The owner of a pool robot opens its bottom lid by hand, with wet fingers. Two swinging latches hold the lid; design one. Datum: its pivot axis, and the lower edge of the slot it enters, z up, in mm.

- The slot is in the chassis wall, 45.9 to 49.1 from the pivot, z = 0 to 3.9. It leaves room to swing in from one side.
- The lid's recess has its ceiling at z = 3.4, ending 45.6 from the pivot, and 8.6 of room round the pivot. It allows a 45° swing.
- The pivot hole, 8.4 across, runs up to z = 11.4. A rubber ring of 2 mm cord on top is to be squeezed to 1.6 under a washer.
- Dimples in the ceiling, 0.7 deep, mark shut and open, 37 out and 6.2 to the side.
- The lid's underside is at z = -8; nothing may stand below it.
- Load: 70 N down from the lid.
- Chlorinated water; 60,000 a year.

The lid's ceiling presses down on the latch only 0.3 mm from the wall that holds it up. So 70 N mainly shears the tip: with a lever of about 2 mm, a plate 16 mm wide and 3.4 mm thick bends to under 5 MPa. The plate is 50.1 mm long from the pivot, enough to reach through the slot. Its lower edges are bevelled by 0.8 mm and draw the lid up as it swings in.

Acetal slides well when wet and springs back, which the detent needs. A finger cut into one edge, 3.4 mm wide and 2.9 mm thick, carries a pip that rises 1 mm from it, and so stands 0.5 mm above the plate. Pushing it down takes about 5 N and strains the root by 0.7 %.

The pivot is an 8.1 mm post that ends at z = 13, 1.6 mm above the lid's boss. A 3.5 mm screw pulls the washer onto it, so the post, not the screw's torque, sets the ring's squeeze.

Underneath, a rib for the fingertip ends 0.4 mm inside the lid's surface. It is all one injection moulding.

The model, in CadQuery:

```python
"""Latch."""

import math

import cadquery as cq

DRAFT = 0.6
PILOT = {4.2: 3.3, 3.5: 2.8, 2.9: 2.3}  # cored holes for thread-forming screws
LID_Z = 16
LATCH_L = 50.5
LATCH_W = 16
LATCH_Z = 24
LATCH_T = 3.4
LATCH_PIN = 8
LATCH_BOSS_Z = 35.4
LATCH_LEAD = 0.8  # this bevel draws the lid up onto its seat
DETENT_AT, DETENT_H, FINGER_X, FINGER_W, FINGER_T, FINGER_SLIT = (37, 6.2), 0.5, (19, 40), 3.4, 2.9, 1.3  # a pip on a spring finger
FRICTION_GAP = 1.6  # an O-ring of 2 mm cord is squeezed into it


def lean(height, draft=DRAFT):
    return abs(height) * math.tan(math.radians(draft))


def boss(d, height, at, draft=DRAFT):
    """A drafted round, d across where it starts; a negative height hangs down."""
    tip = d / 2 - lean(height, draft)
    up = cq.Vector(0, 0, 1 if height > 0 else -1)
    return cq.Workplane(obj=cq.Solid.makeCone(d / 2, tip, abs(height), cq.Vector(*at), up))


def slit(grow=0):
    """The corners of the slit round the finger, each wall moved out by grow."""
    left, right = root - grow, tip + FINGER_SLIT + grow
    inner, outer = edge - FINGER_SLIT - grow, edge + grow
    return [(left, outer), (tip - grow, outer), (tip - grow, LATCH_W), (right, LATCH_W), (right, inner), (left, inner)]


top, (root, tip), edge = LATCH_BOSS_Z + FRICTION_GAP - LATCH_Z, FINGER_X, LATCH_W / 2 - FINGER_W

latch = (
    cq.Workplane("XY")
    .moveTo(0, -LATCH_W / 2)
    .lineTo(LATCH_L - 3, -LATCH_W / 2)
    .lineTo(LATCH_L - 0.4, -4)
    .lineTo(LATCH_L - 0.4, 4)
    .lineTo(LATCH_L - 3, LATCH_W / 2)
    .lineTo(0, LATCH_W / 2)
    .threePointArc((-LATCH_W / 2, 0), (0, -LATCH_W / 2))
    .close()
    .extrude(LATCH_T, taper=1)
    .faces("<Z")
    .edges()
    .chamfer(LATCH_LEAD)
)

# the spring finger
latch = latch.cut(
    cq.Workplane("XY")
    .polyline(slit())
    .close()
    .workplane(offset=LATCH_T)
    .polyline(slit(lean(LATCH_T, 1)))
    .close()
    .loft(ruled=True)
)
latch = latch.cut(
    cq.Workplane("XY", origin=((root + tip + 1) / 2, edge + FINGER_W / 2, FINGER_T))
    .rect(tip - root + 1, FINGER_W + 1)
    .extrude(LATCH_T)
)

# the pip
latch = latch.union(
    cq.Workplane("XY", origin=(*DETENT_AT, FINGER_T)).circle(2.8 / 2).extrude(LATCH_T - FINGER_T)
)
latch = latch.union(boss(2.8, DETENT_H, (*DETENT_AT, LATCH_T), draft=50))

# the rib underneath
rib = cq.Sketch().rect(LATCH_L - 7, 3.6).vertices().fillet(1.5)
latch = latch.union(
    cq.Workplane(cq.Plane((LATCH_L / 2 - 7, 0, 0), (1, 0, 0), (0, 0, -1)))
    .placeSketch(rib)
    .extrude(LATCH_Z - LID_Z - 0.4, taper=4)
)

# the pivot and its screw hole
latch = latch.union(boss(LATCH_PIN + 0.1, top - LATCH_T, (0, 0, LATCH_T)))
latch = latch.cut(boss(PILOT[3.5], -11, (0, 0, top)))

result = latch
```
